The top of an outrunner motor's rotor joins its magnet ring to shaft and propeller. Heights are from the motor's mounting face, in mm. The steel ring is 25 outside and 23.2 inside, and its top is at 12.6. It holds fourteen magnets of 21 degrees each, whose tops are at 11.3. The 3 mm shaft is 3.015 where it is pressed into this part, ends at 12.5 and goes on as a 1.5 mm pilot. Below, the fixed bearing tube has a 7 mm bore, and a shaft collar in it ends at 9.5. Coils reach up to 12.3, within 9.1 of the axis. The propeller seats at 16.6 with two M2 screws 5 apart. It turns at up to 49,000 rpm, lifts 7.5 N and transmits 0.08 N m at peak. Cooling air must reach the coils. Yearly need: 12,000.

Everything here must run true at 49,000 rpm, so the seat, bore and skirt are turned, in 7075-T6 for low mass and strong threads. Slots and windows are then milled.

The propeller's screw holes sit where a 3 mm shaft would break into them. So the shaft stops lower, in a 6 mm boss that hangs into the bearing tube with 0.5 mm clearance. The blind holes are 3.2 mm deep and end 0.8 mm above the bore. Only the pilot passes between them, through a 1.6 mm hole.

The skirt enters the ring by 3.1 mm, with 0.03 mm interference. Fourteen slots of 21.3 degrees leave a tooth between each two magnets, which spaces them while they are bonded.

The underside clears the coils by 0.3 mm. Ten spokes, each 0.9 mm wide and 0.8 mm from its bend inward, leave the crown open for air, and they thicken in height toward the hub, where the torque leaves.

The model, in FreeCAD:

```python
"""Bell. The finished rotor is balanced to grade G6.3 with dabs of putty between its magnets, which are not drawn"""

import math
import FreeCAD as App
import Part
from FreeCAD import Vector

M2 = 2
STATOR_H = 6
STATOR_Z = 5.3
BELL_D = 25
RING_BORE = 23.2
RING_TOP = 12.6
RING_PRESS = 0.03
POLES = 14
MAGNET_ARC = 21
MAGNET_TOP, MAGNET_SLOT = STATOR_Z + STATOR_H, MAGNET_ARC + 0.3  # the bell's skirt has a tooth between each two magnets
RIM_Z, RIM_R, WINDOW_R, HUB_D, SEAT_Z = 13.3, 11.7, 10.8, 9, 16.6
CROWN_Z, LEDGE_R, LEDGE_Z = 12.6, 9.6, 12.2  # the bell's underside, over the coils and beyond them
SPOKE_PAIRS, SPOKE_W, WINDOW_CORNER = 5, 0.9, 0.8
SPOKE = [(4, 0.9), (6.4, 2.1), (11.6, 1.4)]  # centre line of one spoke of a pair
BOSS_D = 6
BOSS_Z = 9.5
HUB_BORE = 3
HUB_BORE_TOP = 12.6
LEAD_IN = 0.2
PROP_THREAD = 3.2                           # depth of the blind holes
PILOT_D = 1.5
PROP_PCD = 5

ORIGIN, AXIS = Vector(0, 0, 0), Vector(0, 0, 1)


def pair(x, y):
    return [(x, y), (x, -y)]


def shape(points):
    """A face through the points."""
    return Part.Face(Part.makePolygon(points + points[:1]))


SKIRT_R = (RING_BORE + RING_PRESS) / 2
BELL_SKIRT = [(SKIRT_R - LEAD_IN / 2, BOSS_Z), (SKIRT_R, BOSS_Z + LEAD_IN), (SKIRT_R, RING_TOP), (BELL_D / 2, RING_TOP)]
BELL_CROWN = [(BELL_D / 2, RING_TOP + 0.3), (RIM_R, RIM_Z), (WINDOW_R, RIM_Z + 0.1), (HUB_D / 2, SEAT_Z - 1.2)]
BELL_BORE = [(HUB_BORE / 2 + LEAD_IN, BOSS_Z), (HUB_BORE / 2, BOSS_Z + LEAD_IN), (HUB_BORE / 2, HUB_BORE_TOP)]
BELL_HOLLOW = [(BOSS_D / 2, BOSS_Z), (BOSS_D / 2, CROWN_Z), (LEDGE_R, CROWN_Z), (LEDGE_R, LEDGE_Z), (WINDOW_R, LEDGE_Z), (WINDOW_R, BOSS_Z)]
PILOT_HOLE = PILOT_D + 0.1


def bell_windows():
    spokes = []
    for side in (1, -1):
        points = [Vector(x, side * y + SPOKE_W / 2, 0) for x, y in SPOKE]
        points += [Vector(x, side * y - SPOKE_W / 2, 0) for x, y in reversed(SPOKE)]
        spoke = shape(points).extrude(Vector(0, 0, SEAT_Z))
        spokes += [spoke.rotated(ORIGIN, AXIS, i * 360 / SPOKE_PAIRS) for i in range(SPOKE_PAIRS)]

    # both cylinders are turned so that their seams lie inside a spoke
    disc = Part.makeCylinder(WINDOW_R - 0.05, SEAT_Z).rotated(ORIGIN, AXIS, 8)
    hub = Part.makeCylinder(HUB_D / 2 + 0.3, SEAT_Z).rotated(ORIGIN, AXIS, 15)

    # round the upright edges, but not where the knee of a spoke points into a window
    knee_r = math.hypot(SPOKE[1][0], SPOKE[1][1] + SPOKE_W / 2)
    windows = []
    for window in disc.cut([hub] + spokes).Solids:
        corners = []
        for e in window.Edges:
            c = e.CenterOfMass
            if abs(c.z - SEAT_Z / 2) < 0.1 and abs(math.hypot(c.x, c.y) - knee_r) > 0.01:
                corners.append(e)
        windows.append(window.makeFillet(WINDOW_CORNER, corners))
    return windows


profile = [*reversed(BELL_BORE), *BELL_HOLLOW, *BELL_SKIRT, *BELL_CROWN, (HUB_D / 2, SEAT_Z), (PILOT_HOLE / 2, SEAT_Z), (PILOT_HOLE / 2, HUB_BORE_TOP)]
bell = shape([Vector(x, 0, z) for x, z in profile]).revolve(ORIGIN, AXIS, 360)
bell = bell.cut(bell_windows())

profile = [(LEDGE_R, BOSS_Z), (BELL_D / 2, BOSS_Z), (BELL_D / 2, MAGNET_TOP), (LEDGE_R, MAGNET_TOP)]
slot = shape([Vector(x, 0, z) for x, z in profile]).revolve(ORIGIN, AXIS, MAGNET_SLOT)
start = (MAGNET_ARC - MAGNET_SLOT) / 2
bell = bell.cut([slot.rotated(ORIGIN, AXIS, start + i * 360 / POLES) for i in range(POLES)])

bell = bell.cut([Part.makeCylinder(M2 / 2, PROP_THREAD, Vector(x, y, SEAT_Z), Vector(0, 0, -1)) for x, y in pair(0, PROP_PCD / 2)])

result = bell
Part.show(result)
```
